Two long beams, 480 mm apart, form the frame of a 500 kg vacuum sheet lifter. This is the far one.

Lengths are from the slew axis, positive toward the front; heights from the beam's middle.
- Pedestal pads, 130 mm long, are welded on top at -285 and 285 mm; 50 mm square cross members meet the inner side there.
- Cross arms are clamped underneath at -1265, -555, 390 and 910 mm, on saddles 70 mm long, by U-bolts with 81 mm between their legs.
- Two hinge plates, 80 mm apart, lap the sides from 925 mm forward. Between them a cylinder's eye begins at 1014 mm.
- M4 screws hold hose and cable fittings: on top at -1070 and 958 mm on the centre line, and at -436 mm, 14 mm outboard; on the inner side at 640 mm, 17 mm low, and 725 mm, 17 mm high.
- Worst bending from the sheet: 0.91 kN m at the pads' outer edge.
- 60 a year.

The hinge plates and clamps call for a section 80 mm wide with flat sides, and the other steel parts are welded or clamped to its faces. Square tube fits: S235, 80 x 80 x 3 mm, sawn to length.

It has 22 cm³ of section modulus, so 0.91 kN m gives 41 MPa. A thicker wall would add weight that the carrier has to lift, for strength that isn't needed. The beam weighs 16.6 kg.

It runs from -1355 to 987 mm, 2342 mm in all. The front end gives the hinge plates 62 mm of lap and stops 27 mm short of the cylinder's eye. The rear end passes the last saddle by 55 mm.

The five M4 holes are tapped straight into the 3 mm wall, about four turns of thread. That is enough for light hose and cable fittings, and it saves welded bosses.

The model, in build123d:

```python
"""Far beam."""

from build123d import *

BEAM, BEAM_WALL, TUBE_R = 80, 3, 6  # square tube EN 10219
BEAM_Y, BEAM_Z, BEAM_FROM, BEAM_TO = 240, 265, -1355, 987
BEAM_TOP = BEAM_Z + BEAM / 2
BEAM_IN, BEAM_OUT = BEAM_Y - BEAM / 2, BEAM_Y + BEAM / 2
SIDES = (-1, 1)  # near, far
CROSS_EAR = (14, 14)
TOP_CROSS_X = -450
LOOP_X = -1070
FORK_X = (45, 725)
AIR_FORKS = ((725, 282), (640, 248))
SPLITTER_X = 958


def facing(origin, z, x=None):
    """A place whose z axis points the given way."""
    return Location(Plane(origin=origin, z_dir=z, x_dir=x))


def tube_section(w, h, wall, r, plane):
    with BuildSketch(plane) as sketch:
        RectangleRounded(w, h, r)
        RectangleRounded(w - 2 * wall, h - 2 * wall, r - wall, mode=Mode.SUBTRACT)
    return sketch.sketch


def side_on(x, y, z):
    """For a plate drawn in side view; its thickness runs from y toward the near side."""
    return facing((x, y, z), (0, -1, 0), (1, 0, 0))


TOP_CROSSES = [Pos(TOP_CROSS_X, s * BEAM_Y, BEAM_TOP) for s in SIDES]
OUTER_FORKS = [side_on(x, -BEAM_OUT, BEAM_Z - 2) for x in FORK_X]
LOOP_FORK = Pos(LOOP_X, BEAM_Y, BEAM_TOP) * Rot(0, 0, 180)
INNER_FORKS = [side_on(x, BEAM_IN, z) for x, z in AIR_FORKS]
SPLITTERS = [Pos(SPLITTER_X, s * BEAM_Y, BEAM_TOP) for s in SIDES]
BEAM_SCREWS = [p * Pos(*CROSS_EAR) for p in TOP_CROSSES] + OUTER_FORKS + [LOOP_FORK] + INNER_FORKS + SPLITTERS


def beam_holes(s):
    """The M4 holes for the fittings on one beam, in the beam's own coordinates."""
    return [Pos(0, -s * BEAM_Y, -BEAM_Z) * p for p in BEAM_SCREWS if p.position.Y * s > 0]


s = 1

with BuildPart() as beam:
    extrude(tube_section(BEAM, BEAM, BEAM_WALL, TUBE_R, Plane.YZ.offset(BEAM_FROM)), BEAM_TO - BEAM_FROM)
    with Locations(*beam_holes(s)):
        Cylinder(4 / 2, 4 * BEAM_WALL, mode=Mode.SUBTRACT)  # tapped M4

result = beam.part
```
